Beside the main front of a benchtop centrifuge, a narrow cover closes the front of the cooling compartment; it takes no load beyond knocks and wiping, but must not feed a fire. In mm from the compartment's left edge, forward of its front edge and up from the base plate, the sheet-metal case is 181 wide and has 5 mm holes at 20 and 165, up 24 and 262; the main cover ends at the left edge, and the top cover's rim is 286.5 up. Seen from the side, both neighbours share an arc of radius 110, centred 62 behind the front edge and 197 up, which runs into a face sloping back 5° toward the foot, and this cover has to continue that line. Yearly need: 3,000.

The neighbours' curve fixes the outer face, and a curved shell with built-in screw bosses is a job for injection moulding. I chose flame-retardant ABS V0 with 3 mm walls.

The cover is 179 mm wide, which leaves a 2 mm seam to the main cover, so small errors in either do not make them touch. Its top edge stops 284 mm up, a little below the top cover's rim. The face stands furthest out, 48 mm, level with the arc's centre.

Everything draws straight forward out of the mould: the ends have 1° of draft, and the four bosses run the same way. They end level with the case's front edge and rest on the sheet. Tapping screws of 4.2 mm enter their 3.5 mm bores from behind, so the face shows no screws.

The face has no openings, but its edges are not sealed: a spill can still enter through the 2 mm seam to the main cover and the 2.5 mm gap under the top cover's rim. The gate is on the lower rim, where it is hidden.

The part in CadQuery (millimetres):

```python
"""Cooling front. The compartment's front left corner on the base plate lies at (282, -292, 28); forward is -y."""

import math
import cadquery as cq

FRONT = -340
HALF = 282
RIGHT = 463
SEAM, WALL, DRAFT = 2, 3, 1  # of the plastic covers
SHOULDER, SHOULDER_R, LEAN, EDGE_R = 335, 110, 5, 4
JOINT = -292
COVER_TOP = 312
FOOT_H = 16
BASE_T = 12
FLOOR = FOOT_H + BASE_T
COOLING_SCREWS = [(x, z) for x in (HALF + 20, RIGHT - 16) for z in (52, 290)]


def tan(degrees):
    return math.tan(math.radians(degrees))


def across(y):
    """The plane of x and z at y; it faces the front."""
    return cq.Workplane("XZ", origin=(0, y, 0))


def shoulder(x0, x1, inset):
    """The case's curved side view from x0 to x1, with round edges, and draft toward the front."""
    middle_y, middle_z, r = FRONT + SHOULDER_R, SHOULDER - SHOULDER_R, SHOULDER_R - inset
    x0, x1, slope = x0 + inset, x1 - inset, tan(DRAFT)

    def on_arc(degrees):
        a = math.radians(degrees)
        return middle_y + r * math.cos(a), middle_z + r * math.sin(a)

    knee = on_arc(180 + LEAN)
    top = middle_z + r
    body = (
        cq.Workplane("YZ", origin=(x0 - 20, 0, 0))
        .moveTo(*knee)
        .threePointArc(on_arc((270 + LEAN) / 2), (middle_y, top))
        .lineTo(400, top)
        .lineTo(400, 0)
        .lineTo(knee[0] + knee[1] * tan(LEAN), 0)
        .close()
        .extrude(x1 - x0 + 40)
    )
    drafted = (
        cq.Workplane("XY", origin=(0, 0, -1))
        .polyline([(x + way * slope * d, JOINT - d) for x, way, d in ((x0, 1, -800), (x1, -1, -800), (x1, -1, 60), (x0, 1, 60))])
        .close()
        .extrude(400)
    )
    return (
        body.intersect(drafted)
        .faces("<X or >X")
        .edges()
        .filter(lambda e: e.Center().y < 399 and e.Center().z > 1)
        .fillet(EDGE_R - inset)
    )


def front_form(x0, x1, inset=0):
    limits = (
        across(JOINT)
        .moveTo((x0 + x1) / 2, (FLOOR + COVER_TOP) / 2)
        .rect(x1 - x0 + 10, COVER_TOP - FLOOR - 2 * inset)
        .extrude(70, taper=DRAFT)
    )
    return shoulder(x0, x1, inset).intersect(limits)


outer = front_form(HALF + SEAM, RIGHT)
inner = front_form(HALF + SEAM, RIGHT, WALL)

holes = across(JOINT).pushPoints(COOLING_SCREWS).circle(3.5 / 2).extrude(45, taper=0.55)
bosses = (
    across(JOINT)
    .pushPoints(COOLING_SCREWS)
    .circle(8.4 / 2)
    .extrude(45, taper=-0.55)
    .cut(holes)
    .intersect(inner)
)

result = outer.cut(inner).union(bosses)
```
